At each pole of a toy's row of three AA cells, a contact must pass up to 0.75 A from the cell to a thin soldered lead on the other side of the battery bay's floor, which is 1.2 mm thick. Measured from that floor, the cell's axis is 7.2 mm up and the door 14.8 mm up; at the bay's end wall is a slot 0.7 mm wide and 13.4 mm long, partly behind two ribs that are 11.1 mm apart and stand 1.8 mm off the wall, and the floor is open there over 3.4 × 1.2 mm, 3.4 mm to one side of the cell's axis. The same piece serves the plus end, where a cell's pip may be only 1 mm high, and the minus end, where it carries a coil spring of 3.7 mm bore; the plates must stay put in drops, and 400,000 are used a year.

The spring gives all the travel, so this can be a stiff plate. Plain 0.5 mm steel, nickel-plated for contact and solder, is cheap to stamp at this volume.

The plate is 12.8 mm wide, more than the 11.1 mm between the ribs, so they hold both its edges. It is 12.4 mm high and stays clear of the door.

A dimple 0.8 mm high sits on the cell's axis. Its top is 1.3 mm off the wall, 0.5 mm short of the ribs, so a 1 mm pip still reaches it, while a cell put in backwards rests its flat end on the ribs and makes no contact. At the other pole the dimple's 3.4 mm base centres the spring for soldering.

A 3 mm tag goes through the floor and is folded flat beneath it. The fold keeps the plate from lifting out, and a 1.5 mm hole in the tag takes the lead.

The model, in CadQuery:

```python
"""Terminal contact. The plate stands on the bay's floor at y = 0, with y up toward the door; its back is on the end wall at z = 0, and the cell's axis is at x = 0."""

import math
import cadquery as cq

CELL_D = 14.3
BAY_FLOOR_Y = 5.4
BAY_FLOOR_T = 1.2
CELL_Y = BAY_FLOOR_Y + CELL_D / 2 + 0.05
CONTACT_T = 0.5
CONTACT_H = 12.4
TERMINAL_W = 12.8
TERMINAL_TAG = -3.4
TAG_W, TAG_L, TAG_BEND_R, TAG_HOLE_D, TAG_HOLE_Y = 3, 5, 0.5, 1.5, -3.4  # each plate's tag goes through the bay's floor and is folded over
DIMPLE_D, DIMPLE_H = 1.8, 0.8  # the dimple stops short of the front of the bay's ribs, but still meets a cell's shortest pip


def dimple(x, z):
    """The cone that stands on the plate at z = CONTACT_T, or its hollow at z = 0."""
    cone = cq.Solid.makeCone(DIMPLE_D / 2 + DIMPLE_H, DIMPLE_D / 2, DIMPLE_H)
    return cq.Workplane(obj=cone).translate((x, CELL_Y - BAY_FLOOR_Y, z))


def folded_tag(tag):
    """The tag, folded flat against the bay's floor."""
    start, allowance = TAG_BEND_R - BAY_FLOOR_T, math.pi / 2 * (TAG_BEND_R + CONTACT_T / 2)
    outer_r = TAG_BEND_R + CONTACT_T
    flat_to_z = outer_r + start - allowance  # height of a point on the folded tag, less its distance below y = 0 in the flat
    end_z = flat_to_z + TAG_L
    hole_z = flat_to_z - TAG_HOLE_Y
    hole = (
        cq.Workplane("XZ", origin=(tag, 0, hole_z))
        .circle(TAG_HOLE_D / 2)
        .extrude(TAG_L)
    )
    return (
        cq.Workplane("YZ", origin=(tag - TAG_W / 2, 0, 0))
        .moveTo(0, 0)
        .lineTo(start, 0)
        .tangentArcPoint((-outer_r, outer_r))
        .lineTo(start - outer_r, end_z)
        .lineTo(start - TAG_BEND_R, end_z)
        .lineTo(start - TAG_BEND_R, outer_r)
        .tangentArcPoint((TAG_BEND_R, -TAG_BEND_R))
        .lineTo(0, CONTACT_T)
        .close()
        .extrude(TAG_W)
        .edges("|Y and >Z")
        .fillet(1)
        .cut(hole)
    )


plate = (
    cq.Workplane("XY")
    .box(TERMINAL_W, CONTACT_H, CONTACT_T, centered=(True, False, False))
    .edges("|Z")
    .fillet(0.5)
)

result = (
    plate.union(folded_tag(TERMINAL_TAG))
    .union(dimple(0, CONTACT_T))
    .cut(dimple(0, 0))
)
```
